One of two upright side walls in an android's head that carry face servos and tie the head's parts together.

- Datum: head centre on the eye line. Points are (y rearward, z up), in mm.
- Five servo shafts: (-52, 34), (-21.4, 22.7), (-54, -33), (-44, -47), (-7, -33). Each case is 8 × 23.5 mm, reaches 5.75 mm ahead of its shaft and sinks 11 mm inward. Its M2 lugs lie 8 mm ahead and 20 mm behind.
- 2.9 mm screws: eye frame (-58, 48), (-46, 48); cross bars (-28, 49), (42, 49), (70, 10); neck base (0, -54.5), (42, -54.5).
- M4 jaw pivot: (10, -46).
- The eye cradle passes through the wall. It reaches 35 mm behind its axis at (-66, 0) and tilts its rear 20° up and 10° down. When level, its deck lies 3.5 to 6.5 mm below that axis; its servos, from 12 mm below to 4.5 mm above, end 32 mm behind.
- Servo stall: 0.3 N m. The shortest crank, for the jaw, is 8 mm long, points forward and moves an upright link 12 mm outside the plate.
- 40 a year, for left and right.

Many exact holes in one plane suit a laser-cut plate. I use 3 mm 6061-T6, tapped and anodised. With no bend and no countersink the same plate serves both sides of the head.

The servos drop into windows of 8.5 × 24 mm, with 0.25 mm of play all round, and screw into M2 threads in the plate. At stall the jaw's crank pushes with 0.3 N m / 8 mm = 38 N, in line with the front lug, whose screw takes it sideways. The push acts 12 mm outside the plate and tips the 8 mm wide lug, so it also pulls on that screw with up to 38 N × 12 mm / 4 mm = 114 N. 3 mm of M2 thread in 6061-T6 holds over 1000 N.

The front is cut back to y = -24 to let the eye cradle tilt. Above that, the edge steps forward to y = -35, because the front screw of the second servo sits at y = -29.4 and needs metal round it.

Between the two lowest front windows 5.5 mm of plate remains. A 36 × 56 mm opening at the rear saves about 16 g high up in the head.

The part in CadQuery (millimetres):

```python
"""Head plate."""

import math
import cadquery as cq

CLEAR = {2: 2.4, 2.2: 2.6, 2.5: 2.9, 2.9: 3.3, 3: 3.4, 4: 4.5, 5: 5.5, 6: 6.6, 8: 9, 10: 11}
NECK = cq.Vector(0, 16, 1630)
EYE_Z = 1706
EYE_Y = -66

MICRO_W = 8
MICRO_L = 23.5
MICRO_NOSE = 5.75
MICRO_LUGS = (-8, 20)

HEAD_FLOOR, PLATE_T = 18, 3
HEAD_BASE_SCREWS = [(y, HEAD_FLOOR + 3.5) for y in (-16, 26)]
PLATE = [(-66, -54), (-50, -58), (-12, -58), (-6, -59.5), (45, -59.5), (60, -42), (76, -24), (76, 54), (-66, 54), (-66, 26), (-35, 26), (-35, 15), (-24, 11), (-24, -20), (-66, -22)]
LID_LINK = 50
LID_SLOPE = 27
JAW_HOLE = 4.1
LID_RUN = (LID_LINK * math.cos(math.radians(LID_SLOPE)), LID_LINK * math.sin(math.radians(LID_SLOPE)))
SLOTS = {"brow": (-52, 34), "lid": (EYE_Y + LID_RUN[0], LID_RUN[1]), "cheek": (-54, -33), "smile": (-44, -47), "rear": (-7, -33)}  # the rear one tilts the eyes on the left, and works the jaw on the right
JAW_PIVOT = (10, -46)
FRAME_SCREWS = [(y, 48) for y in (-58, -46)]
BARS = [(-28, 49), (42, 49), (70, 10)]


def base_screws():
    return [(y + NECK.y, z + NECK.z - EYE_Z) for y, z in HEAD_BASE_SCREWS]


def make_head_plate():
    """Its x is the figure's y and its y is up."""
    outline = cq.Sketch().polygon([*PLATE, PLATE[0]]).vertices().fillet(2)
    opening = cq.Sketch().rect(36, 56).vertices().fillet(10)
    windows = [(x + MICRO_L / 2 - MICRO_NOSE, y) for x, y in SLOTS.values()]
    lugs = [(x + lug, y) for x, y in SLOTS.values() for lug in MICRO_LUGS]
    return (
        cq.Workplane("XY")
        .placeSketch(outline).extrude(PLATE_T)
        .pushPoints([(44, 6)]).placeSketch(opening).cutThruAll()
        .pushPoints(windows).rect(MICRO_L + 0.5, MICRO_W + 0.5).cutThruAll()
        .pushPoints(lugs).circle(2 / 2).cutThruAll()
        .pushPoints([*FRAME_SCREWS, *base_screws(), *BARS]).circle(CLEAR[2.9] / 2).cutThruAll()
        .pushPoints([JAW_PIVOT]).circle(JAW_HOLE / 2).cutThruAll()
    )


result = make_head_plate()
```
